Two shafts of a hand-cranked ring roller lie 45 mm apart and must turn at equal speed in opposite directions. Design one gear that serves on both.

Each shaft is 17.95 mm in diameter, with a 6 mm wide key whose top stands 11.5 mm from the axis. Measured from the flange of the shaft's bush, the key runs from 2 to 27 mm, and there is 28.5 mm of room along the shaft, up to a circlip. Around each axis the cover's wall is at 28.5 mm, and two posts come as near as 26.2 mm.

The worst torque is 60 N m, from a hard pull on the crank; it may all pass through the mesh, either way round. Speed is that of a hand. The gears are greased now and then. We need 6,000 a year.

Equal gears at 45 mm centres have a 45 mm pitch circle. Module 3 would mean 15 teeth, which a 20° hob undercuts; module 2.5 gives 18 teeth, which it does not. The tip diameter is then 50 mm, and it passes the posts by 1.2 mm.

The gear is 28 mm wide and covers the whole key. At 60 N m the tooth force is 60 / 0.0225 = 2.7 kN, and the root stress 2700 / (28 x 2.5 x 0.31) = about 120 MPa. That is modest for C45, so I leave the teeth unhardened.

The blank is a plain turned disc, so the hob runs out freely on both sides. The 18 mm bore gets a broached keyway to 11.8 mm from the axis, with 0.5 mm corner radii, which leaves over 7 mm of rim below the teeth. Each tooth is cut 0.1 mm thin for 0.2 mm of backlash. The finish is blackening.

CAD program (CadQuery, mm):

```python
"""Gear."""

from math import acos, cos, degrees, pi, radians, sin, tan
import cadquery as cq


def polar(radius, angle):
    return (radius * cos(radians(angle)), radius * sin(radians(angle)))


MODULE, TEETH, GEAR_W, BACKLASH = 2.5, 18, 28, 0.2
BORE = 18
KEY_W = 6
KEYWAY = 11.8
KEYWAY_R = 0.5


def keyway(length):
    return (
        cq.Workplane("XY")
        .box(KEYWAY, KEY_W, length, centered=(False, True, False))
        .edges("|Z")
        .fillet(KEYWAY_R)
    )


# 20 degree involute spur gear
pitch, pressure = MODULE * TEETH / 2, radians(20)
base, tip, root = pitch * cos(pressure), pitch + MODULE, pitch - 1.25 * MODULE


def half_tooth(r):
    roll = acos(base / r)
    return degrees((pi * MODULE - BACKLASH) / 4 / pitch + tan(pressure) - pressure - tan(roll) + roll)


radii = [base + (tip - base) * (k / 5) ** 2 for k in range(6)]
lower, upper = [[polar(r, side * half_tooth(r)) for r in radii] for side in (-1, 1)]

tooth = (
    cq.Workplane("XY")
    .lineTo(*lower[0])
    .spline(lower[1:], includeCurrent=True)
    .threePointArc((tip, 0), upper[-1])
    .spline(upper[-2::-1], includeCurrent=True)
    .close()
    .extrude(GEAR_W)
)

gear = cq.Workplane("XY").circle(root).extrude(GEAR_W)
for k in range(TEETH):
    gear = gear.union(tooth.rotate((0, 0, 0), (0, 0, 1), k * 360 / TEETH))

gear = gear.cut(cq.Workplane("XY").circle(BORE / 2).extrude(GEAR_W))
gear = gear.cut(keyway(GEAR_W))

result = gear
```
